This wheel takes the second reduction, 4:1, in the drive gearbox of a tracked robot. Datum: the shaft's axis and the face of its 20 mm collar, against which the wheel seats.
- Pinion: 16 teeth, module 1.25, 20 degrees, hardened, axis 50 mm away. Its teeth run from 2 mm behind the collar face to 14 mm in front.
- Shaft: 15 mm, with a 5 x 5 x 16 key.
- On the pinion's shaft a 26 mm hub begins 14 mm in front of the collar face, and a 78 mm gear begins 22 mm in front.
- Torque with the motor stalled: 42 N m, either direction.
- Greased and enclosed. Two a year.

A 4:1 ratio on 50 mm centres fixes 64 teeth, 82.5 mm over the tips. The tooth force at stall is 42 / 0.040 = 1,050 N. On a 12 mm face that bends the teeth at roughly 170 MPa, which 42CrMo4 carries without hardening. The 12 mm also stops 2 mm short of the neighbouring hub, and the pinion overlaps the face by 2 mm on each side, so small axial errors don't matter.

The key needs more length than the rim has: at stall it carries 42 / 0.0075 = 5.6 kN. So a 26 mm hub adds 8 mm, making 20 mm in all, and ends 2 mm before the large gear. An M4 set screw through the hub, opposite the keyway, keeps the wheel against its collar. It is turned, reamed, broached and hobbed, with 0.06 mm of backlash allowance.

CAD program (CadQuery, mm):

```python
"""Gear wheel."""

import math
import cadquery as cq

LEAD_IN = 0.5
SECOND_MODULE = 1.25
SECOND_TEETH = 64
BACKLASH = 0.06
GEAR_W, GEAR_HUB_D, GEAR_HUB_L, GEAR_BORE = 12, 26, 8, 15
SMALL_KEY = (5, 16, 3)
HUB_KEYWAY = {2: 1, 5: 2.3, 6: 2.8}  # DIN 6885: depth in the hub


def polar(r, angle):
    return r * math.cos(math.radians(angle)), r * math.sin(math.radians(angle))


def tip_d(module, teeth):
    return module * (teeth + 2)


def gear_outline(module, teeth):
    """Involute teeth of 20 degrees pressure angle, one of them on +x."""
    pressure, pitch_r, tip = math.radians(20), module * teeth / 2, tip_d(module, teeth) / 2
    base, root = pitch_r * math.cos(pressure), tip - 2.25 * module
    involute = lambda a: math.tan(a) - a
    half = lambda r: math.degrees((math.pi / 2 - BACKLASH / module) / teeth + involute(pressure) - involute(math.acos(base / r)))
    radii = [root + (tip - root) * k / 4 for k in range(5)]
    outline = cq.Workplane("XY").moveTo(*polar(root, -half(root)))
    for turn in (k * 360 / teeth for k in range(teeth)):
        rise = [polar(r, turn - half(r)) for r in radii]
        fall = [polar(r, turn + half(r)) for r in reversed(radii)]
        outline = (
            outline.spline(rise[1:], includeCurrent=True)
            .threePointArc(polar(tip, turn), fall[0])
            .spline(fall[1:], includeCurrent=True)
            .threePointArc(polar(root, turn + 180 / teeth), polar(root, turn + 360 / teeth - half(root)))
        )
    return outline.close()


def keyed_bore(d, key, length):
    """The room of a bore with a keyway and a chamfer at each mouth."""
    r = d / 2
    bore = (
        cq.Workplane("XZ")
        .polyline([
            (0, 0),
            (r + LEAD_IN, 0),
            (r, LEAD_IN),
            (r, length - LEAD_IN),
            (r + LEAD_IN, length),
            (0, length),
        ])
        .close()
        .revolve(360, (0, 0), (0, 1))
    )
    keyway = cq.Workplane("XY").box(r + HUB_KEYWAY[key[0]], key[0], length, centered=(False, True, False))
    return bore.union(keyway)


module = SECOND_MODULE
teeth = SECOND_TEETH

hub = cq.Workplane("XY").circle(GEAR_HUB_D / 2).extrude(GEAR_W + GEAR_HUB_L).faces(">Z").edges().chamfer(LEAD_IN)
set_screw = cq.Workplane("YZ", origin=(0, 0, GEAR_W + GEAR_HUB_L / 2)).circle(4 / 2).extrude(-GEAR_HUB_D)

gear = (
    gear_outline(module, teeth)
    .extrude(GEAR_W)
    .union(hub)
    .cut(keyed_bore(GEAR_BORE, SMALL_KEY, GEAR_W + GEAR_HUB_L))
    .cut(set_screw)
)

result = gear
```
